Job: hold the inner end of a spar sleeve inside a drone's wing, and keep the skins in shape there. Each aircraft has one in each wing: 120 a year.

Datum: main spar axis at the rib; sizes in mm, aft and up.
- Section: chord 351, nose 107 ahead, chord line 16 down, 14% thick, 4% camber. Skins are 0.8 thick on 0.2 of adhesive.
- Foam sheets line the skins from 10% to 78% of the chord, 10 thick above and 5 below. They are slit for the rib from 55 ahead to 21 aft, and from 120 to 150 aft.
- Solid foam fills the nose up to 90 ahead and the tail from 167 aft.
- Tubes: main spar 30 at the datum; rear spar 16 at 135 aft, 6 down; sleeve 22 at 29 ahead, 9 down. All slide as the skins shrink.
- The sleeve's end presses with 540 N, up or down.
- A 4 mm lead passes at 81 aft, 6 down.

The rib is flat and bonded all round, so it is cut by laser from plywood and varnished, with bare edges for the adhesive.

The sleeve decides the thickness. At 6 mm the bearing pressure is 540 N / (22 x 6) = 4 MPa; 3 mm would double it. The load crosses to the main spar through the 4 mm of wood between the two holes.

The holes are 0.3 over the tubes. Adhesive fills the play, and wax on the tubes lets them slide. The outline is notched for the foam sheets, but at the two slits, beside the spars, the rib reaches the skins and passes load to them directly. Its front is cut square against the nose foam, and it ends 2 short of the tail foam. A window 85 long and 12 high lets the lead through and saves weight.

The model, in CadQuery:

```python
"""Rib 3. Twice as thick as the other ribs: it takes the spar sleeve's inner end.

The solid's x runs along the wing from the rib's middle plane, y aft from the aircraft's nose tip, z up from the floor.
Stations along the wing, such as ROOT_X and INNER_RIBS, count from the aircraft's middle plane.
The brief's datum, the main spar's axis, lies at y 665, z 432.
"""

import math
import cadquery as cq

WING_WALL = 0.8
PLY = 3
GLUE = 0.2  # bond line under a skin
SLIP = 0.1  # a notch's play round its foam sheet, for each 3 of the rib's thickness
FIT = 0.3  # a tube, pin or connector in a sintered or laser-cut seat
ROOT_X = 155
WING_Z = 416
ROOT_LE, ROOT_TE, LE_SWEEP, TE_SWEEP = 531, 974, 0.0385, -0.0935
WING_THICK, WING_CAMBER, WING_EDGE = 0.14, 0.04, 1.0  # half of the trailing edge is one skin
MAIN_SPAR, REAR_SPAR, OUTER_SPAR = (665, 432), (800, 426), (636, 423)  # y, z
MAIN_D, REAR_D, SLEEVE_D = 30, 16, 22  # carbon tubes, outside
INNER_RIBS = (320, 485, 850)
CORES = {"mid top": (1, 10, 0.78), "mid bottom": (-1, 5, 0.78)}  # side, thickness, end
CORE_FROM, RIB_TABS = 0.1, [(610, 686), (785, 815)]  # at the spars each rib reaches through the cores to the skins
NOSE = (0, 0.05)
WEDGE = (0.78, 0.98)


def block(x0, x1, y0, y1, z0, z1):
    return cq.Workplane(origin=(x0, y0, z0)).box(x1 - x0, y1 - y0, z1 - z0, centered=False)


def foil_point(t, lead, chord, thick, camber, edge, wall=0):
    """y, z at t: -1 is the trailing edge below, 0 the nose, 1 the trailing edge above."""
    def on(t):
        u, r = t * t, abs(t)
        half = 5 * thick * chord * (0.2969 * r - 0.126 * u - 0.3516 * u ** 2 + 0.2843 * u ** 3 - 0.1036 * u ** 4) + edge * u
        z = camber * chord * u * (1 - u) * (1 - 0.625 * u) / 0.18 + (half if t > 0 else -half)
        return cq.Vector(lead + u * chord, z, 0)
    way = (on(t + 0.001) - on(t - 0.001)).normalized()
    return on(t) + cq.Vector(way.y, -way.x, 0) * wall


def leading(x):
    return ROOT_LE + LE_SWEEP * (x - ROOT_X)


def trailing(x):
    return ROOT_TE + TE_SWEEP * (x - ROOT_X)


def chord_y(x, share):
    return leading(x) + share * (trailing(x) - leading(x))


def wing_point(x, t, wall=0):
    p = foil_point(t, leading(x), trailing(x) - leading(x), WING_THICK, WING_CAMBER, WING_EDGE, wall)
    return (p.x, WING_Z + p.y)


def lining(x, t0, t1, outer, inner):
    """A section inside the wing, between two depths under its surface."""
    outer, inner = [[wing_point(x, t0 + (t1 - t0) * k / 14, wall) for k in range(15)] for wall in (outer, inner)]
    steps = list(range(15))
    return (
        cq.Workplane("YZ")
        .spline(outer, parameters=steps)
        .lineTo(*inner[-1])
        .spline(inner[::-1], parameters=steps)
        .close()
    )


UNDER = WING_WALL + GLUE


def core_section(name, x, room=0):
    side, thick, end = CORES[name]
    return lining(x, side * math.sqrt(CORE_FROM - room / 200), side * math.sqrt(end + room / 200), UNDER - 20 * room, UNDER + thick + room)


x = INNER_RIBS[2]

thick = 2 * PLY
narrow = x + thick / 2

notches = cq.Workplane()
for name in CORES:
    core = core_section(name, narrow, SLIP * thick / PLY).extrude(thick, both=True)
    notches = notches.union(core.solids())
for y0, y1 in RIB_TABS:
    notches = notches.cut(block(-10, 10, y0, y1, 380, 480))

# the wing's section, cut off square at 0.94 of the chord
points = [wing_point(narrow, k / 14 * math.sqrt(0.94), UNDER - 0.05) for k in range(-14, 15)]
plate = (
    cq.Workplane("YZ", origin=(-thick / 2, 0, 0))
    .spline(points, parameters=list(range(29)))
    .close()
    .extrude(thick)
    .intersect(block(-5, 5, chord_y(narrow, NOSE[1]), chord_y(narrow, WEDGE[0]) - 2, 380, 480))
    .cut(notches)
)

for at, d in [(MAIN_SPAR, MAIN_D), (REAR_SPAR, REAR_D), (OUTER_SPAR, SLEEVE_D)]:
    tube = cq.Workplane("YZ", origin=(-thick, 0, 0)).center(*at).circle((d + FIT) / 2).extrude(2 * thick)
    plate = plate.cut(tube)

window = block(-thick, thick, 690, 775, 419, 431).edges("|X").fillet(4.5)
plate = plate.cut(window)

result = plate
```
